This part joins a drone's twin-motor unit to its arm tube. Datum: z = 0 on the tube's axis, y = 0 on the motors' vertical axis, tube toward +y.

- Tube: 30 ±0.1 mm outside, its end at y = 44. It must come off again.
- Motor unit: four lugs with M3 screws at radius 41 mm, 45 degrees to the tube, undersides at z = -6. It is lowered in from above.
- Below the lugs the unit is 72 mm across, and it turns from z = -9.3 down.
- Three 3.5 mm leads a side enter the unit 28 degrees from the tube, at z = -3.6, 0 and 3.6.
- A lamp, 21 x 16 mm, sits on a flat at z = -23.5, centred on y = 45.5, with two M2 screws 13 mm apart across the tube.
- The next bracket on the tube starts at y = 80.5.
- Loads: 150 N up; or 90 N up with a 6 N m tilting moment.
- Outdoors; 600 a year.

The worst case is 90 N with 6 N m of tilt. A front lug then pulls 22 + 52 = 74 N, 58 mm ahead of the rear lug. Taken wholly as bending, that is 4.3 N m on the 4.6 x 5 mm left beside the rear lug's hole: about 225 MPa. 7075-T6 yields near 500, so a ring 8 mm wide and 5 mm thick will do. Its 74 mm bore clears the turning motor by 1 mm. The front is open, because no load passes beyond the front lugs.

The neck is 35 mm across, bored 30.15 mm to take the largest tube. A shoulder stops the tube at y = 44. A keel below is slit lengthwise, and a cross slit frees its two jaws over 30 mm, so that two M3 screws can close them. The keel's flat underside carries the lamp. Gussets of 6.5 mm radius blend ring into neck.

At 600 a year I mill it from plate: ring from above and below, bore from the rear, slits from below, clamp holes from the side.

CAD program (CadQuery, mm):

```python
"""Fork."""

import math
import cadquery as cq

PITCH = {2: 0.4, 2.5: 0.45, 3: 0.5, 4: 0.7}
CLEAR = {2: 2.4, 2.5: 2.9, 3: 3.4, 4: 4.1}
MOTOR_D = 72
LUG_R = 41
LUG_END = 45
LUG_W = 9.5
LUG_Z0 = -6
LUG_CORNER = 1.5
TUBE_D = 30
TUBE_Y0 = 44
CLAMP_BORE = TUBE_D + 0.15  # anodised, it takes the standard arm tube of 30 +-0.1
FORK_R, FORK_T = 37, 5
NECK_D, NECK_Y0, NECK_Y1, SIGHT_Y, SIGHT_W, SIGHT_L = 35, 40, 80, 70, 4.2, 15
TANG_X, TANG_Y, GUSSET_R, STOP_HOLE = 20, 46, 6.5, 20
KEEL_X, KEEL_Z, SLIT_W, SLIT_Y = 9, -23.5, 2, 48.5  # slit keel that clamps the tube over 30 of its 36 mm
CROSS_SLIT_W, CROSS_SLIT_Z = 1.2, -4  # frees the two jaws from the rest of the keel
CLAMP_YS, CLAMP_Z, CLAMP_SEAT_X = (56, 74), -19.3, 6
LIGHT_Y = 45.5
LIGHT_SCREW_X = 6.5
LENS_THREAD = 5.2


def polar(r, angle):
    return r * math.cos(math.radians(angle)), r * math.sin(math.radians(angle))


def tangent_point(r, point, side):
    """Where the tangent from a point touches the circle of radius r about the origin."""
    way, lean = math.degrees(math.atan2(point[1], point[0])), math.degrees(math.acos(r / math.hypot(*point)))
    return polar(r, way + side * lean)


def blind_thread(d, depth):
    """A tapped hole down from z = 0, with the drill's run-on and point."""
    core, bottom = (d - PITCH[d]) / 2, -depth - 2 * PITCH[d]
    return (
        cq.Workplane("XZ")
        .polyline([(0, 0), (d / 2, 0), (d / 2, -depth), (core, -depth), (core, bottom), (0, bottom - core * math.tan(math.radians(20)))])
        .close()
        .revolve(360, (0, 0, 0), (0, 1, 0))
    )


def fork_outline(z0, height):
    x, y = tangent_point(LUG_END, (TANG_X, TANG_Y), -1)
    opening = (
        cq.Workplane("XY", origin=(0, 0, z0))
        .rect(MOTOR_D, MOTOR_D, centered=False)
        .extrude(height)
        .rotate((0, 0, 0), (0, 0, 1), 225)
        .translate((0, -LUG_W / math.sqrt(2), 0))
    )
    return (
        cq.Workplane("XY", origin=(0, 0, z0))
        .circle(FORK_R)
        .moveTo(x, y)
        .lineTo(TANG_X, TANG_Y)
        .lineTo(-TANG_X, TANG_Y)
        .lineTo(-x, y)
        .threePointArc((0, -LUG_END), (x, y))
        .close()
        .extrude(height)
        .cut(opening)  # open between the front lugs
        .edges("|Z")
        .filter(lambda e: e.Center().y < -20)
        .fillet(LUG_CORNER)
    )


def neck_section(y0, y1):
    x, z = tangent_point(NECK_D / 2, (KEEL_X, KEEL_Z), 1)
    return (
        cq.Workplane("XZ", origin=(0, y1, 0))
        .moveTo(x, z)
        .threePointArc((0, NECK_D / 2), (-x, z))
        .lineTo(-KEEL_X, KEEL_Z)
        .lineTo(KEEL_X, KEEL_Z)
        .close()
        .extrude(y1 - y0)
    )


bar_z = LUG_Z0 - FORK_T / 2
bar = cq.Workplane("XY").box(2 * LUG_END, TANG_Y - NECK_Y0, FORK_T).translate((0, (TANG_Y + NECK_Y0) / 2, bar_z))
gussets = (
    neck_section(NECK_Y0, TANG_Y)
    .union(bar)
    .edges("|Y")
    .filter(lambda e: abs(e.Center().x) < NECK_D / 2 and abs(abs(e.Center().z - bar_z) - FORK_T / 2) < 0.01)
    .fillet(GUSSET_R)
    .intersect(fork_outline(LUG_Z0 - FORK_T - NECK_D, 2 * NECK_D))
)

fork = fork_outline(LUG_Z0 - FORK_T, FORK_T).union(neck_section(NECK_Y0, NECK_Y1)).union(gussets)

bore = CLAMP_BORE / 2
socket = (
    cq.Workplane("XY")
    .polyline([(0, NECK_Y0), (STOP_HOLE / 2, NECK_Y0), (STOP_HOLE / 2, TUBE_Y0), (bore, TUBE_Y0), (bore, NECK_Y1 - 0.5), (bore + 0.5, NECK_Y1), (0, NECK_Y1)])
    .close()
    .revolve(360, (0, 0, 0), (0, 1, 0))
)
fork = fork.cut(socket)

lug_holes = cq.Workplane("XY").polarArray(LUG_R, 45, 360, 4).circle(CLEAR[3] / 2).extrude(NECK_D, both=True)
sight = cq.Workplane("XY").center(0, SIGHT_Y).slot2D(SIGHT_L, SIGHT_W).extrude(NECK_D)
slit = cq.Workplane("XY").center(0, NECK_Y1).slot2D(2 * (NECK_Y1 - SLIT_Y) + SLIT_W, SLIT_W, 90).extrude(KEEL_Z)
cross_slit = (
    cq.Workplane("XY")
    .box(NECK_D, CROSS_SLIT_W, NECK_D)
    .translate((0, SLIT_Y + CROSS_SLIT_W / 2, CROSS_SLIT_Z - NECK_D / 2))
)
fork = fork.cut(lug_holes).cut(sight).cut(slit).cut(cross_slit)

for x0, x1, d in ((CLAMP_SEAT_X, NECK_D / 2, 6), (0, CLAMP_SEAT_X, CLEAR[3]), (-NECK_D / 2, 0, 3)):
    fork = fork.cut(
        cq.Workplane("YZ", origin=(x0, 0, 0))
        .pushPoints([(y, CLAMP_Z) for y in CLAMP_YS])
        .circle(d / 2)
        .extrude(x1 - x0)
    )

light_thread = blind_thread(2, LENS_THREAD).rotate((0, 0, 0), (1, 0, 0), 180)
for side in (1, -1):
    fork = fork.cut(light_thread.translate((side * LIGHT_SCREW_X, LIGHT_Y, KEEL_Z)))

result = fork
```
